- Gives the palm of a robot hand a soft, non-slip face for held objects, pressed on with up to 100 N.
- Sits on the flat of a painted plastic cover. Datum: wrist centre; x toward the thumb, z to the fingertips.
- The flat runs from x = -41 to 39.8. Below, it ends at the ball of the thumb, at z = 59 at its highest, and beyond x = 28.8 at z = 64.5.
- Above, the cover ends in steps: z = 89.5 up to x = -21.3, 106 up to x = -1, 111.5 up to x = 23.1, then 103.5.
- Four cover screws in 4.4 mm wells must stay reachable: (-23.7, 55.5), (-3.2, 73.5), (17.3, 78.5), (17.3, 61).
- Indoor use, some oil from the joints. 300 a year.

Nitrile rubber grips well and stands the oil from the joints. The seat is flat, so a pad cut from 1.5 mm sheet does the job without a mould, and it is bonded on.

The outline follows the cover's stepped upper edge and keeps off the ball of the thumb. The lower edge rises from z = 61 to 68 between x = 10 and 14, which leaves the screw at (17.3, 61) outside the pad; the one at (-23.7, 55.5) is outside as well. The other two fall within it, so it has two 4.6 mm holes there, slightly larger than the wells, and the cover comes off with the pad in place. All corners are rounded, by 4 mm or more, so that none starts to peel. The area is about 2,500 mm², and 100 N spread over it is only 0.04 MPa.

The model, in CadQuery:

```python
"""Palm pad, drawn flat: x is the brief's x, y is its z, and the face at z = PAD_T is bonded to the cover."""

import cadquery as cq

RIBS = [(-23.7, 55.5), (-3.2, 73.5), (17.3, 78.5)]  # three of the cover screws, as the brief's (x, z); the last two lie within the pad
RECESS_D = 4.2
PAD, PAD_T = [(-37, 60, 5), (10, 61, 4), (14, 68, 4), (38, 71, 5), (38, 98, 5), (12, 106, 14), (-15, 100, 6), (-19, 85, 4), (-37, 84, 5)], 1.5

pad = cq.Workplane("XY").polyline([(x, y) for x, y, _ in PAD]).close().extrude(PAD_T)
for x, y, radius in PAD:
    pad = pad.edges("|Z").edges(cq.selectors.NearestToPointSelector((x, y, PAD_T / 2))).fillet(radius)

pad = (
    pad.faces(">Z")
    .workplane(origin=(0, 0, 0))
    .pushPoints(RIBS[1:])
    .hole(RECESS_D + 0.4)
)

result = pad
```
